On each end of a trolley's pivot pin, something has to spread the nut's force over the end plate, which is aluminium and 8 mm thick. That is your part.

The pin is 12 mm across and stands 32 mm out of the plate. Against the plate lies a washer, 32 mm outside and 1.5 mm thick. An M12 lock nut goes on last. It is 18 mm across flats and 14.4 mm high, and must engage fully. It is tightened to 25 N m, which is roughly 10 kN of clamping. There's no motion against your part. Rain and dew will reach it. Two go on each trolley, so plan for 80 a year.

A thin washer alone would dish under 10 kN and press mainly round the hole. A solid collar 8 mm thick spreads the force at about 45 degrees, from the nut's 18 mm to the full 32 mm of the washer. The end plate then sees about 15 MPa.

Under the nut itself the pressure is near 73 MPa, which 6061-T6 bears, so steel would only add mass. With the washer, the boss uses 9.5 of the pin's 32 mm, and the nut still engages fully.

The bore is 12.2 for an easy fit on the pin. Both rims have 0.5 mm chamfers. It is turned, drilled and parted from bar, faced to length and anodised.

CAD program (OpenSCAD, mm):

```openscad
// Pivot boss.

$fn = 96;

LEAD_IN = 0.5;
PIVOT_BORE = 12.2;
BOSS_D = 32;
BOSS_L = 8;

// Ring below z = 0, its outer rims chamfered.
rotate_extrude()
    polygon([
        [PIVOT_BORE / 2, -BOSS_L],
        [BOSS_D / 2 - LEAD_IN, -BOSS_L],
        [BOSS_D / 2, -BOSS_L + LEAD_IN],
        [BOSS_D / 2, -LEAD_IN],
        [BOSS_D / 2 - LEAD_IN, 0],
        [PIVOT_BORE / 2, 0]
    ]);
```
